- A copper bypass blade slides up 26.8 mm to join two contacts. This spring rides on the blade's back and presses it onto both, by leaning on the backs of two steel jaws.
- Positions are y from the meter's centre with the blade lowered, and z from the back wall.
- Two 3 mm rivets in the blade, at y = -18.4 and -8.4, z = 56, hold the spring. Free height on the blade is z = 49.5 to 62.3.
- The jaw backs are flat from y = 29.4 to 43.6 and from -43.6 to -29.4, with corners rounded to 5 mm. At z = 56 they stand 4.1 mm from the blade while gripping a meter, and 4.7 mm once released.
- The blade meets the upper contact after 15 mm. About 60 N is wanted on each contact soon after, before the jaws release at 18 mm.
- Lowered, the spring must be clear of the jaws.
- Left and right poles are mirrored. 30,000 a year.

Only about 4 mm is free between blade and jaws, which suits a leaf. I stamp it from 0.8 mm stainless spring strip, 12 mm wide. It rubs on the jaws, and a plating would wear through.

The two crests are 72 mm apart, close to the jaws' 73 mm pitch, so both climb onto their jaws within about 2 mm of travel. Lowered, each lies below its jaw. The ends turn back toward the blade, so a round crest meets the jaw, not a cut edge.

The upper arm starts close to the rivets and is stiff: 3 x 190,000 x 0.51 / 16.5³ = 65 N/mm. The jaw presses it in by about 1 mm, which gives some 65 N. On the lower side the strip also flexes between its knee and the rivets, nearly 29 mm away, so it is softer. I form that arm 0.6 mm higher to bring the two forces closer together.

The leaf is symmetrical across its width, so it can be turned over for the other pole.

The model, in CadQuery:

```python
"""Blade spring. Drawn free. Its crests run onto the backs of the moving jaws and hold the blade on both contacts; the arm beside the rivets is stiffer and rises less.

x and y are from the meter's centre, with the blade lowered; z = 0 is the middle of the strip's width, 56 mm from the back wall."""

from math import radians, sin
import cadquery as cq

TRAVEL = 75
CRANK_R = 22
STROKE = 2 * CRANK_R * sin(radians(TRAVEL / 2))
SLIDE_X = 52
SLIDE_T = 2.5
YOKE_Y = -STROKE / 2
BLADE_X = SLIDE_X + SLIDE_T
LEAF_T, LEAF_W, LEAF_Z, LEAF_RISES, LEAF_KNEES, LEAF_CRESTS = 0.8, 12, 56, (5.5, 4.8), (-47, -5), (-62.5, 11.5)
LEAF_RIVETS, LEAF_RIVET_D = [(YOKE_Y - 5, LEAF_Z), (YOKE_Y + 5, LEAF_Z)], 3


def strip(points, thickness, width, radius=None):
    """Bent sheet along a centre line, with this inside radius."""
    line, radius = [cq.Vector(*p) for p in points], radius or thickness
    normals = [cq.Vector(a.y - b.y, b.x - a.x).normalized() for a, b in zip(line, line[1:])]
    mitres = [(a + b) * (thickness / 2 / (1 + a.dot(b))) for a, b in zip(normals[:1] + normals, normals + normals[-1:])]
    left, right = ([p + m * side for p, m in zip(line, mitres)] for side in (1, -1))
    inside, outside = [], []
    for i in range(1, len(line) - 1):
        inner, outer = (left, right) if normals[i - 1].cross(normals[i]).z > 0 else (right, left)
        inside.append(inner[i])
        outside.append(outer[i])
    body = cq.Workplane("XY").polyline(right + left[::-1]).close().extrude(width / 2, both=True)
    for corners, r in ((inside, radius), (outside, radius + thickness)):
        bends = [body.edges("|Z").edges(cq.selectors.NearestToPointSelector(p.toTuple())).val() for p in corners]
        body = body.newObject(bends).fillet(r)
    return body


flat, (low, high) = BLADE_X - LEAF_T / 2, LEAF_CRESTS
load, line = (flat - rise for rise in LEAF_RISES)
bow = [(load + 2.3, low - 2.5), (load, low), *[(flat, y) for y in LEAF_KNEES], (line, high), (line + 2.3, high + 2.5)]
leaf = strip(bow, LEAF_T, LEAF_W, 4 * LEAF_T)
rivet_holes = (
    cq.Workplane("YZ", origin=(flat - LEAF_T, 0, 0))
    .pushPoints([(y, 0) for y, _ in LEAF_RIVETS])
    .circle(LEAF_RIVET_D / 2 + 0.1)
    .extrude(2 * LEAF_T)
)

result = leaf.cut(rivet_holes)
```
